Half of a hobby gear motor's case, open at the joint plane z = 0 and closing toward -z; the output axis is x = y = 0. The TT pattern fixes the outside: 22.3 mm high, 9.35 deep, front at x = -11.2, a 3 mm thick nose tab with a 2.8 hole at x = -13.8, and M3 screws at (20.6, ±8.75). A motor can, 20.1 mm across and 15.1 over its flats, lies in the joint plane with its front at x = 26 and a 6.1 mm boss standing 1.6 mm out of that front; an elastic strap pulls it forward with about 10 N. The output shaft has a 7.05 mm journal, a 9 mm collar ending at z = -8 and up to 4.5 N of side load. A 2 mm pin stands at x = 11.25 with its foot at z = -8. On it a crown gear seats at z = -5.2, its back at z = -4.2, and is pressed down 7 mm off-centre on the motor side. Indoor use, greased; 20,000 a year.

ABS holds these small bores well enough and is tough at 1.2 mm wall, and 20,000 a year suits a mould. It opens along z, so its walls, posts and tall bosses have draft.

The shaft runs directly in a 7.2 mm bore, which leaves 0.15 mm of play. A boss holds the pin upright over about 2.5 mm, in a bore 0.06 mm over its size, and gives the crown gear its seat. Since that gear is loaded off-centre, it would tip on a 4.4 mm hub, so a 2 mm pillar stands 0.05 mm behind its back, 6.8 mm from the pin on the motor side.

A cradle reaches to x = 37.4 and holds the first 11 mm of the can. On its back stands a 4.4 mm wide hook with a sloped rear edge, over which the strap slides. Two 1.5 mm pegs at the front locate the other half, and two pilot holes near the motor take 2 mm tapping screws.

CAD program (CadQuery, mm):

```python
"""Gearbox base."""

import cadquery as cq

SIDES = (-1, 1)  # toward -y, toward +y
DRAFT = 1
TAPPER_PILOT = 1.6
BOX_H, BOX_W, BOX_FRONT, BOX_REAR, BOX_WALL, BOX_CORNER = 22.3, 18.7, -11.2, 26, 1.2, 4
CRADLE_W, CRADLE_END = 17.3, 37.4
NOSE_L, NOSE_W, NOSE_T, NOSE_HOLE, NOSE_HOLE_X = 5, 5, 3, 2.8, -13.8
MOUNT_X, MOUNT_Y, MOUNT_HOLE = 20.6, 8.75, 3.2  # the TT's 3 mm holes, opened to clear M3 as moulded
CASE_SCREW_X = 23
CASE_SCREW_Y = 5.05
CASE_PEG_X, CASE_PEG_Y, CASE_PEG_D, CASE_PEG_H = -8.2, 8.2, 1.5, 2
POST_BLOCK = 9
HOOK_X, HOOK_L, HOOK_W, HOOK_TOP = 31.5, 2.6, 4.4, 10.6
FLOOR = BOX_W / 2 - BOX_WALL
BEARING_D, THRUST_D = 7.2, 9
PIN_SEAT = 0.06
PIN_D = 2
PIN_FOOT = -8
PIN_BOSS_TOP = -5.2
MODULE = 0.5
SMALL = (9, 0.4, 0.8)
OUTPUT = (36, -0.4, 1)
PIN_X = MODULE * (SMALL[0] + OUTPUT[0]) / 2
CROWN_BACK = -4.2
CROWN_REST_R, CROWN_REST_D, CROWN_REST_GAP = 6.8, 2, 0.05  # a rest behind the crown gear's loaded side stops it tipping
GEAR_HUB_D = 4.4
CAN_D = 20.1
CAN_FLATS = 15.1
CAN_L = 20
MOTOR_BOSS_D = 6.1
MOTOR_BOSS_H = 1.6


def both(*spots):
    """Each spot at -y and at +y."""
    return [(x, side * y) for x, y in spots for side in SIDES]


def cones(spots, z, bottom_r, top_r, height):
    """An upright cone on each spot, with its foot at z."""
    return (
        cq.Workplane(origin=(0, 0, z))
        .pushPoints(spots)
        .eachpoint(lambda loc: cq.Solid.makeCone(bottom_r, top_r, height).moved(loc), useLocalCoordinates=True)
    )


def flatted(diameter, flats):
    """A circle with two flats that face +y and -y."""
    return cq.Sketch().circle(diameter / 2).rect(diameter + 1, flats, mode="i")


def gearbox_plan(inset):
    """The gear case at its parting, inset from the outside."""
    return (
        cq.Sketch()
        .push([((BOX_FRONT + BOX_REAR) / 2, 0)])
        .rect(BOX_REAR - BOX_FRONT - 2 * inset, BOX_H - 2 * inset)
        .reset()
        .vertices("<X")
        .fillet(BOX_CORNER - inset)
    )


def motor_pocket():
    """The can's seat; its front leans with the draft of the bulkhead."""
    drafted = (
        cq.Workplane(origin=(BOX_REAR - 0.1 + 1.5 * CAN_L, 0, 0))
        .rect(3 * CAN_L, 2 * CAN_D)
        .extrude(BOX_W, taper=0.75 * DRAFT)
    )
    return (
        cq.Workplane("YZ", origin=(BOX_REAR - 1, 0, 0))
        .placeSketch(flatted(CAN_D + 0.1, CAN_FLATS + 0.1))
        .extrude(2 * CAN_L)
        .intersect(drafted)
    )


def gearbox_half():
    """What base and lid share; it stands on the parting and closes toward +z."""
    half = (
        cq.Workplane()
        .placeSketch(gearbox_plan(0))
        .extrude(BOX_W / 2, taper=DRAFT)
        .faces(">Z")
        .edges()
        .fillet(0.5)
    )
    cradle = (
        cq.Workplane("YZ", origin=(BOX_REAR - 1, 0, 0))
        .placeSketch(flatted(BOX_H - 0.1, CRADLE_W))
        .extrude(CRADLE_END - BOX_REAR + 1)
        .intersect(cq.Workplane().rect(2 * CRADLE_END, 2 * BOX_H).extrude(BOX_W, taper=DRAFT))
    )
    hook = (
        cq.Workplane(origin=(HOOK_X, 0, CRADLE_W / 2))
        .rect(HOOK_L, HOOK_W)
        .extrude(HOOK_TOP - CRADLE_W / 2, taper=DRAFT)
        .faces(">Z")
        .edges(">X")
        .chamfer(1.3)  # lead-in for the strap
    )
    # the gears' room, less the posts for pegs, bolts and screws
    room = (
        cq.Workplane()
        .placeSketch(gearbox_plan(BOX_WALL))
        .extrude(FLOOR, taper=DRAFT)
        .faces(">Z")
        .edges()
        .fillet(BOX_WALL / 2)
    )
    for (x, y), r, reach in (((CASE_PEG_X, CASE_PEG_Y), 1.8, -1), ((MOUNT_X, MOUNT_Y), 2.6, 1), ((CASE_SCREW_X, CASE_SCREW_Y), 2.1, 1)):
        post = (
            cq.Workplane()
            .placeSketch(cq.Sketch().rect(POST_BLOCK, POST_BLOCK).vertices().fillet(r))
            .extrude(FLOOR + 0.5, taper=-DRAFT * 0.6)
        )
        for px, py in both((x + reach * (POST_BLOCK / 2 - r), y + POST_BLOCK / 2 - r)):
            room = room.cut(post.translate((px, py, 0)))

    motor_boss = (
        cq.Workplane("YZ", origin=(BOX_REAR, 0, 0))
        .circle(MOTOR_BOSS_D / 2 + 0.05)
        .extrude(MOTOR_BOSS_H + 0.5, both=True)
    )
    thrust = cq.Workplane(origin=(0, 0, FLOOR)).circle(THRUST_D / 2 + 0.2).extrude(BOX_WALL + 0.5)
    return (
        half.union(cradle)
        .union(hook)
        .cut(room)
        .cut(motor_pocket())
        .cut(motor_boss)
        .union(thrust)
        .cut(cq.Workplane().circle(BEARING_D / 2).extrude(BOX_W))
        .edges(cq.selectors.NearestToPointSelector((0, 0, FLOOR)))
        .chamfer(0.3)
        .cut(cones(both((MOUNT_X, MOUNT_Y)), 0, MOUNT_HOLE / 2 + 0.085, MOUNT_HOLE / 2, BOX_W / 2))
    )


nose = (
    cq.Workplane(origin=(BOX_FRONT - 0.05 - NOSE_L / 2, 0, 0))
    .box(NOSE_L, NOSE_W, NOSE_T)
    .edges("|Z and <X")
    .fillet(0.8)
    .cut(cq.Workplane(origin=(NOSE_HOLE_X, 0, 0)).circle(NOSE_HOLE / 2).extrude(NOSE_T, both=True))
)
nose_root = cq.Workplane(origin=(BOX_FRONT, 0, -NOSE_T / 4)).box(1, NOSE_W, NOSE_T / 2)

base = (
    gearbox_half()
    .mirror("XY")
    .union(nose_root)
    .union(nose)
    .union(cones(both((CASE_PEG_X, CASE_PEG_Y)), 0, CASE_PEG_D / 2, CASE_PEG_D / 2 - 0.15, CASE_PEG_H))
    .union(cones([(PIN_X, 0)], -FLOOR, GEAR_HUB_D / 2 + 0.3, GEAR_HUB_D / 2 + 0.2, FLOOR + PIN_BOSS_TOP))
    .union(cones([(PIN_X + CROWN_REST_R, 0)], -FLOOR, CROWN_REST_D / 2 + 0.1, CROWN_REST_D / 2, FLOOR + CROWN_BACK - CROWN_REST_GAP))
    .cut(cq.Workplane(origin=(PIN_X, 0, PIN_FOOT)).circle((PIN_D + PIN_SEAT) / 2).extrude(BOX_W / 2))
    .cut(cones([(PIN_X, 0)], PIN_BOSS_TOP - 0.3, PIN_D / 2, PIN_D / 2 + 0.3, 0.3))
    .cut(cones(both((CASE_SCREW_X, CASE_SCREW_Y)), 1 - FLOOR, TAPPER_PILOT / 2 - 0.05, TAPPER_PILOT / 2 + 0.02, FLOOR - 1))
)

result = base
```
